Skirt panels close the long sides of a machine bed and hide its beams and legs. They come off for service.

Datum: top face and outer edge of the steel seat that runs along the bed.

- Seat: M6 threads 8 mm inside its edge, at 60, 660, 1,260 and 1,860 in every 1,920 length. One panel per length.
- The beam's side stands 18 outside the seat's edge. A cable trough starts 38 outside it. The legs under the beam reach 8 outside it.
- Brackets pass underneath, their tops 486 below the seat.
- A 2 mm trim strip lies on top and shares the screws.
- Visible surface, painted; it must not rattle or look wavy.
- 480 a year, handled by one person.

One sheet hangs from the seat and needs no frame of its own. I use 2 mm DC01, laser-cut and folded twice, 1,918 mm long, so that neighbours keep a 2 mm gap.

The top flange is 45 mm wide. It reaches 17 mm onto the seat, and its four 6.6 mm holes lie 36 mm from the outer face, over the threads. That puts the face 28 mm outside the seat's edge: 8 mm of air behind the sheet to the beam, and 10 mm in front to the trough.

The skirt ends 480 mm below the seat, 6 mm above the brackets. A 12 mm flange turned inward there keeps the long lower edge straight and covers the raw cut. It ends 8 mm from the legs: a top fold half a degree too tight swings it 4 mm inward, which still leaves 4 mm. An 18 mm flange would end only 2 mm from the legs, and the same error would make the panel knock on them and rattle. A panel weighs about 16 kg, which one person can hold while starting the screws.

CAD program (CadQuery, mm):

```python
"""Side panel. z = 0 is the seat's top face; y = 0 is the panel's outer face, 28 outside the seat's edge."""

import cadquery as cq


def spaced(length, pitch, start=0):
    """A row at this pitch, centred on the length."""
    count = int((length - 20) // pitch) + 1
    return [start + (length - (count - 1) * pitch) / 2 + k * pitch for k in range(count)]


CLEAR = {3: 3.4, 4: 4.5, 5: 5.5, 6: 6.6, 8: 9, 10: 11, 12: 13.5, 14: 16, 16: 17.5, 20: 22}
SHEET = 2
BEAM_TOP = 800
PANEL_PITCH = 1920
PANEL_Y = 520
SKIRT_Z = 330
PANEL_SCREW_Y = 484
PANEL_SCREW_PITCH = 600
SEAT_T = 10
SEAT_Z = BEAM_TOP + SEAT_T


def make_side_panel():
    drop = SKIRT_Z - SEAT_Z
    bend = 2 * SHEET  # outer radius; the inner radius is SHEET
    # The lower flange is 12 wide, to stay 8 clear of the legs
    panel = (
        cq.Workplane("YZ", origin=(1, 0, 0))
        .moveTo(-12, drop)
        .lineTo(-bend, drop)
        .tangentArcPoint((0, drop + bend), relative=False)
        .lineTo(0, SHEET - bend)
        .tangentArcPoint((-bend, SHEET), relative=False)
        .lineTo(-45, SHEET)
        .lineTo(-45, 0)
        .lineTo(-bend, 0)
        .tangentArcPoint((-SHEET, SHEET - bend), relative=False)
        .lineTo(-SHEET, drop + bend)
        .tangentArcPoint((-bend, drop + SHEET), relative=False)
        .lineTo(-12, drop + SHEET)
        .close()
        .extrude(PANEL_PITCH - 2)
    )
    holes = (
        cq.Workplane("XY")
        .pushPoints([(x, PANEL_SCREW_Y - PANEL_Y) for x in spaced(PANEL_PITCH, PANEL_SCREW_PITCH)])
        .circle(CLEAR[6] / 2)
        .extrude(SHEET)
    )
    return panel.cut(holes)


result = make_side_panel()
```
